- Double-acting piston of an air gripper, 12.0 mm stroke, up to 7 bar (563 N).
- Datum: its front face, against an aluminium holder 21.8 mm across; a 31 mm ring magnet surrounds that holder.
- Bore: 32 H9.
- Guide: split acetal ring, 31.94 outside, 28.9 inside, 2.5 long.
- Seal: O-ring 27.5 x 2.5.
- Rod spigot: 6.46 mm, standing 4.6 mm behind the datum, threaded M4. An O-ring 6.5 x 1.5 must stop air along it.
- Screw: M4 x 10 button head, 7.6 across and 2.2 high; it must reach at least 6 mm into the rod.
- Rear stop: a bumper, 18 x 9.5 mm, its face 21.2 mm behind the datum when the piston is fully forward.
- Switches outside the bore sense the magnet.
- Damp filtered air; 1,500 a year.

The stop and the stroke fix the length: 21.2 - 12.0 leaves 9.2 mm. Guide, seal and screw have to share it.

303 stainless stands damp air uncoated, turns well and hardly disturbs the magnet's field. The ring seat, seal groove and spigot bore are cut in one chucking, so they run true to each other.

The guide ring's seat is open at the front, where the magnet closes it, so the ring slips on from the end. The metal is 31.6 mm across, 0.2 mm clear of the bore all round. The seal groove, 27.7 x 3.2 mm, squeezes the cord by 14%.

The spigot's socket is 5 mm deep, 0.4 mm more than the spigot, so the screw clamps the piston on the holder. The small O-ring sits in an 8.9 mm counterbore at its mouth. Behind, an 18 mm boss meets the bumper. The screw's head is sunk 1 mm, and the rest of it enters the bumper's bore. That leaves 3.2 mm of metal under the head, and the screw reaches 6.4 mm into the rod.

The model, in CadQuery:

```python
"""Piston. Its front face is at z = 0; the magnet closes the wear ring's seat."""

from math import asin, atan2, cos, degrees, hypot, radians, sin
import cadquery as cq

BORE = 32
JAW_STROKE = 8  # each jaw
PIVOT_Y, PIVOT_SPAN = 34.5, 47.5
BORE_FLOOR = 61
CLIP_GROOVE_W = 1.3
CLIP_Y = 96.1
ROLLER_Y = 10.5
ROLLER_Z = 26.4
DRIVE_ARM, DRIVE_AHEAD = 37, 2.2  # from the pivot to the drive roller, inward and forward
SPIGOT_D = 6.5
SCREW_HOLE = 4.5
SCREW_WELL_D, SCREW_WELL_L = 8, 1  # the rest of the head enters the rear bumper's bore
BUMPER_PROUD = 0.8
HOLDER_FLANGE = 2
HOLDER_GAP = 0.7
MAGNET_T = 4
MAGNET_PLAY = 0.2
PISTON_D, PISTON_LAND, PISTON_BOSS_D, PISTON_SOCKET = 31.6, 1.2, 18, 5  # only the wear ring and the seal touch the bore
WEAR_SEAT_D = 28.9
WEAR_SEAT_L = 2.6
PISTON_GROOVE_D = 27.7
PISTON_GROOVE_W = 3.2
GASKET_SEAT_D = 8.9
GASKET_SEAT_L = 2
COVER_T = 6.3
CLIP_T = 1.2
TURNED_EDGE = 0.3
PIVOT_Z = PIVOT_SPAN / 2
ROLLER_ARM, ROLLER_RISE = PIVOT_Y - ROLLER_Y, ROLLER_Z - PIVOT_Z
COVER_Y = CLIP_Y + CLIP_GROOVE_W - CLIP_T - COVER_T  # the air holds cover and circlip against the groove's rear flank
HOLDER_Y, HOLDER_L = BORE_FLOOR + HOLDER_GAP, HOLDER_FLANGE + MAGNET_T + MAGNET_PLAY
PISTON_Y = HOLDER_Y + HOLDER_L
PISTON_GROOVE_AT = WEAR_SEAT_L + PISTON_LAND
PISTON_SKIRT = PISTON_GROOVE_AT + PISTON_GROOVE_W + PISTON_LAND


def lever_angle(opening):
    """Degrees by which a lever has dipped when each jaw has opened so far."""
    drop = opening - ROLLER_RISE
    return degrees(atan2(drop, ROLLER_ARM) + asin(ROLLER_RISE / hypot(drop, ROLLER_ARM)))


def rod_travel(opening):
    """How far the rod has drawn back when each jaw has opened so far."""
    angle = radians(lever_angle(opening))
    return DRIVE_ARM * sin(angle) + DRIVE_AHEAD * (1 - cos(angle))


PISTON_STROKE = rod_travel(JAW_STROKE)
PISTON_L = round(COVER_Y - BUMPER_PROUD - PISTON_STROKE - PISTON_Y, 2)

groove = (
    cq.Workplane("XY", origin=(0, 0, PISTON_GROOVE_AT))
    .circle(BORE / 2)
    .circle(PISTON_GROOVE_D / 2)
    .extrude(PISTON_GROOVE_W)
)

piston = (
    cq.Workplane("XY")
    .circle(WEAR_SEAT_D / 2)
    .extrude(WEAR_SEAT_L)
    .faces(">Z")
    .workplane()
    .circle(PISTON_D / 2)
    .extrude(PISTON_SKIRT - WEAR_SEAT_L)
    .faces(">Z")
    .workplane()
    .circle(PISTON_BOSS_D / 2)
    .extrude(PISTON_L - PISTON_SKIRT)
    .edges("<Z or >Z")
    .chamfer(TURNED_EDGE)
    .edges(cq.selectors.RadiusNthSelector(-1))
    .chamfer(TURNED_EDGE)
    .cut(groove)
    .faces(">Z")
    .workplane(origin=(0, 0, 0))
    .cboreHole(SCREW_HOLE, SCREW_WELL_D, SCREW_WELL_L)
    .faces("<Z")
    .workplane(origin=(0, 0, 0))
    .cboreHole(SPIGOT_D, GASKET_SEAT_D, GASKET_SEAT_L, PISTON_SOCKET)
    .faces("<Z")
    .edges(cq.selectors.RadiusNthSelector(0))
    .chamfer(TURNED_EDGE)
)

result = piston
```
